- Carries the magnet ring of a frameless wheel motor on its shaft. 80 a year.
- Datum: the face of a 26 mm collar on the shaft, against which the hub stops.
- Shaft seat: 24.04 mm, ground, 58 mm long from the datum. An encoder ring lies beyond it.
- Magnet ring: 72 mm bore, 85.8 mm outside, 44 mm long. Its middle must lie 25 mm from the datum to face the stator.
- Stator bore: 87 mm.
- Torque up to 10 N m either way, at up to 4,000 rpm.
- Inside a closed motor housing.

With 0.6 mm between magnets and stator, the outside must run true to the bore. I turn both in one chucking from C45, then face the hub to length and grind the bore to 24 mm.

It is pressed onto the 24.04 mm seat. Even at a contact pressure of 50 MPa, friction over 47 mm of length holds more than 200 N m against the 10 N m needed, so a key would add nothing.

The magnet ring is glued on a 71.96 mm seat, 44 mm long, which leaves a 0.02 mm film. A rim of 78 mm, 3 mm thick, stops the ring during gluing. That rim goes against the shaft's collar, so the ring's middle comes to 3 + 22 = 25 mm without measuring. The rim stays well inside the stator's bore.

The model, in FreeCAD:

```python
"""Rotor hub, from its free end at z = 0; the rim's face at z = 47 goes against the shaft's collar, the datum."""

import math
import FreeCAD as App
import Part
from FreeCAD import Vector

ROTOR_HUB = [(12, 0, 0.5), (35.98, 0, 0.5), (35.98, 44), (39, 44), (39, 47, 0.5), (12, 47, 0.5)]


def chamfered(outline):
    """The corner points of a turned outline with its chamfers."""
    points = []
    for k, (r, z, *size) in enumerate(outline):
        if not size:
            points.append((r, z))
            continue
        for other in (outline[k - 1], outline[(k + 1) % len(outline)]):
            share = size[0] / math.dist((r, z), other[:2])
            points.append((r + (other[0] - r) * share, z + (other[1] - z) * share))
    return points


def turned(outline):
    points = [Vector(r, 0, z) for r, z in chamfered(outline)]
    return Part.Face(Part.makePolygon(points + points[:1]))


hub = turned(ROTOR_HUB).revolve(Vector(0, 0, 0), Vector(0, 0, 1), 360)

result = hub
Part.show(result)
```
